Each wing of a small aeroplane is held by two hooks that enter a frame on the pod. One sliding piece has to catch both, and let go of both when a finger pushes it aft.

Datum: x aft from the wing's leading edge, z up from its flat underside, in mm.

- Channel between the frame's web and a rib: 6.4 deep.
- Along the bottom of the channel, z 1.6 to 5.5 is free under guides at x 38 to 62 and 110 to 168.
- Hook shanks: x 24 to 28 and 176 to 180, z 9 to 17, with barbs that reach 2.2 further aft.
- Tubes and plugs cross the channel above z = 8, between the hooks.
- Slot in the upper skin: x 203 to 209.4; the skin there is at z = 19.
- Spring, 5.4 across, pushing forward from x = 206.4 at z = 4.6, about 3 N.
- Pull on each hook: 12 N.
- 4,000 a year.

Two hooks 152 mm apart must release together, and tubes and plugs fill the middle of the channel. So a single rail runs beneath them, 3.4 mm high and 6 mm deep, with 0.2 mm of play under the guides.

A tooth rises from the rail behind each hook, 0.2 mm clear of the shank, and overlaps the barb by 2.0 mm. The slot lets the piece move 3 mm, so the barbs come free with 1 mm to spare. The pull presses the teeth against the frame's web, and hardly bends them.

At the rear a post goes up through the slot to z = 23 and stands about 4 mm proud as the button. Its foot takes the spring. Acetal slides on nylon or wood without grease, and the flat profile, 6 mm thick throughout, is injection moulded with the parting line in its middle.

The model, in build123d:

```python
"""Wing latch. One bar with a tooth behind each of the two hooks, and the button."""

from collections import namedtuple
from build123d import *

Root = namedtuple("Root", "hooks hook_z tube pin ports post spring_z guides holes")
LATCH_DEPTH = 6
LATCH_BAR = 3.4
LATCH_PLAY = 0.2
SHANK = 4
SMALL_PORT = (10, 5)
POWER_PORT = (20, 9)
RAIL_Z = (1.9, 5.3)
WING_ROOT = Root((24, 176), (9, 17), (76, 15, 14), (150, 15), [(51, 15, *POWER_PORT), (95, 15, *SMALL_PORT)], 203, 4.6,
                 [(38, 62, RAIL_Z[1] + LATCH_PLAY), (110, 168, RAIL_Z[1] + LATCH_PLAY), (212, 225, 7.6)], [(116, 16, 18), (135, 16, 12), (164, 14, 12), (200, 10, 9)])
BUTTON_Z = 23


def latch(bars):
    with BuildSketch(Plane.XZ) as profile:
        for x0, x1, z0, z1 in bars:
            with Locations(((x0 + x1) / 2, (z0 + z1) / 2)):
                Rectangle(x1 - x0, z1 - z0)
    with BuildPart() as bar:
        extrude(profile.sketch, LATCH_DEPTH / 2, both=True)
    return bar.part


teeth = [x + SHANK + LATCH_PLAY for x in WING_ROOT.hooks]
post = WING_ROOT.post

result = latch([(teeth[0], post + LATCH_BAR, *RAIL_Z), (post, post + LATCH_BAR, RAIL_Z[0], BUTTON_Z), *[(x, x + LATCH_BAR, RAIL_Z[0], WING_ROOT.hook_z[1]) for x in teeth]])
```
